- Moves a buoyancy piston against the sea: 2,950 N of thrust, 3,500 N at the peak, torque up to 3 N m. It must hold with the motor off.
- Datum: front face of the thrust bearing (8 mm bore, 16 mm outside); aft is positive.
- Nut: 16 mm of 8 x 1.5 thread. Its aft end travels from -53 to -3 mm, where the screw must stop it.
- The piston's crown comes to -70.5 mm.
- A ball bearing of 8 mm bore lies from 17.5 to 22.5 mm; the screw must not slide forward out of it.
- The coupling has an 8.04 mm bore from 24.2 to 34.7 mm, crossed by a fixed 3 mm pin at 31.5 mm. It is pushed on from aft.
- Damp salty air. Five a year.

Everything lies on one axis, so this is a turned piece, 104 mm long, in 303 stainless for the damp and for easy threading. The thread runs to the tip at -70 mm, 0.5 mm short of the crown.

A 14 mm collar, 3 mm thick, does two jobs: its aft face hands the thrust to the bearing, and its front face stops the nut. The thread ends in a 3 mm relief of 6 mm diameter. There the peak of 3,500 N gives 124 MPa and 3 N m gives 71 MPa in shear, about 175 MPa together. The extended screw would buckle only near 10 kN, even with its far end free.

Behind the ball bearing a groove takes a circlip, with 0.2 mm of float. The end is milled into a fork 3.1 mm wide, so the coupling's pin slides in without any access from the side. The shallow lead keeps the screw from being driven back.

The model, in CadQuery:

```python
"""Piston screw. x runs aft from its front tip; the brief's datum, the thrust bearing's front face, lies at x = 70.

CAP_X, CAP_FLOOR, SCREW_X, RADIAL_X, CIRCLIP_X and CROSS_PIN_X count from the vehicle's nose instead, where that datum is at 226.
"""

import cadquery as cq

CAP_X = 240
CAP_PLATE = 10
CAP_FLOOR = CAP_X + CAP_PLATE
SCREW_X, SCREW_L, SCREW_COLLAR = 156, 104, 67
RADIAL_X = CAP_FLOOR - 6.5
CIRCLIP_X = RADIAL_X + 5.2  # 0.2 of end float
CROSS_PIN_X = 257.5


def turned(outside):
    """A turned piece. Points are (x, r)."""
    profile = [(outside[0][0], 0), *outside, (outside[-1][0], 0)]
    return cq.Workplane("XY").polyline(profile).close().revolve(360, (0, 0), (1, 0))


def groove(x, width, root):
    return cq.Workplane("YZ", origin=(x, 0, 0)).circle(root + 6).circle(root).extrude(width)


SCREW_OUTSIDE = [(0, 3), (1, 4), (SCREW_COLLAR, 4), (SCREW_COLLAR, 7), (SCREW_COLLAR + 3, 7), (SCREW_COLLAR + 3, 4), (SCREW_L - 0.5, 4), (SCREW_L, 3.5)]
SCREW_RELIEF = (SCREW_COLLAR - 3, 3, 3)
CIRCLIP_GROOVE = (CIRCLIP_X - SCREW_X - 0.05, 0.9, 3.8)  # DIN 471 8
FORK_X, FORK_W = CROSS_PIN_X - SCREW_X - 0.5, 3.1  # the coupling's pin slides into the fork

fork = (
    cq.Workplane("XY")
    .center(SCREW_L, 0)
    .slot2D(2 * (SCREW_L - FORK_X) + FORK_W, FORK_W)
    .extrude(5, both=True)
)

result = (
    turned(SCREW_OUTSIDE)
    .cut(groove(*SCREW_RELIEF))
    .cut(groove(*CIRCLIP_GROOVE))
    .cut(fork)
    .cut(turned([(0, 1.15), (1.95, 0.03)]))  # centre hole
)
```
